- Gives a 3.4 kg floor robot its grip on tiles, wood, rugs and 10 mm door strips.
- Must put the axle 34 mm above the floor.
- Rim: 16 mm wide, 60 mm across its middle, 59.8 at both edges, with six keys 2 mm wide, 60° apart, reaching radius 31.
- Room, from the rim's middle plane: radius 35 mm; gear case 9 mm to one side, housing 11 mm to the other.
- Load up to 33 N. Torque up to 0.35 N·m, both ways, at 80 rpm.
- Water, household cleaner, grit. No marks on light floors.
- Must stay on without glue, and be replaceable.
- 100,000 a year.

EPDM stands water, cleaner and ageing in air, and it moulds well in small rings. A grade that leaves no marks has to be confirmed on light floors.

The outside is 68 mm, twice the axle's height. The bore is moulded 1% under the rim, at 59.4 mm, so the tyre grips by its own stretch. It follows the rim's crown, but that rises only 0.08 mm and doesn't keep it from walking sideways. If its grooves for the rim's keys ran out at the edges, only friction would, which drops when wet, and after 1 mm the tyre would rub on the gear case. So they end 2 mm short of each edge, and the ends of the keys hold it. The wheel's designer is asked to end the keys there too, which leaves them 12 mm long. The tyre's edges stretch over the keys by up to 62 / 59.2, or 5%, when it is fitted or changed, and as much when it leaves the mould's core. Stretch alone could slip when wet, so six grooves take the rim's keys. At a stall they share 0.35 N·m / 30.5 mm = 11.5 N.

The tread has two rows of 24 cross grooves, 2.6 mm wide and 1.4 deep, staggered by half a pitch. Their edges bite on door strips, and the stagger keeps some tread on the floor at every angle. The mould can part between the rows.

Rubber is 2.9 mm thick under a groove, and 1.6 where a groove overlaps the edge of a key. Both outer edges have a 0.8 mm chamfer.

The model, in FreeCAD:

```python
"""Tyre."""

import math

import FreeCAD as App
import Part
from FreeCAD import Vector

DRAFT = 0.6
SIDES = (-1, 1)  # below and above the tyre's middle plane
WHEEL_D = 68
WHEEL_W = 16
RIM_D = 60
LUGS = 24
TYRE_STRETCH = 0.01
KEY_END = 2  # from the ends of the keys to the rim's edges

ORIGIN = Vector(0, 0, 0)
X = Vector(1, 0, 0)
Z = Vector(0, 0, 1)


def rim_body(d=RIM_D):
    """The wheel's crowned rim, with the keys that drive the tyre and, by their ends, keep it from walking sideways."""
    slope = math.tan(math.radians(DRAFT))
    h = WHEEL_W / 2
    key_h = h - KEY_END
    t = key_h * slope
    x0, x1 = d / 2 - 1, RIM_D / 2 + 1
    # The wedge narrows along +y, which is then turned to point up or down
    key = Part.makeWedge(x0, 0, -1, -1 + t, x0 + t, x1, key_h, 1, 1 - t, x1 - t)
    solids = []
    for s in SIDES:
        solids.append(Part.makeCone(d / 2, d / 2 - h * slope, h, ORIGIN, Vector(0, 0, s)))
        side_key = key.rotated(ORIGIN, X, s * 90)
        solids += [side_key.rotated(ORIGIN, Z, a) for a in range(0, 360, 60)]
    return solids


tyre = Part.makeCylinder(WHEEL_D / 2, WHEEL_W, Vector(0, 0, -WHEEL_W / 2))
tyre = tyre.makeChamfer(0.8, [e for e in tyre.Edges if isinstance(e.Curve, Part.Circle)])
for s in SIDES:
    groove = Part.makeBox(WHEEL_D / 2 + 1.4, 2.6, WHEEL_W / 2, Vector(WHEEL_D / 2 - 1.4, -1.3, min(0, s * WHEEL_W / 2)))
    tyre = tyre.cut([groove.rotated(ORIGIN, Z, (k + 0.25 * s) * 360 / LUGS) for k in range(LUGS)])
tyre = tyre.cut(rim_body(RIM_D * (1 - TYRE_STRETCH)))

result = tyre
Part.show(result)
```
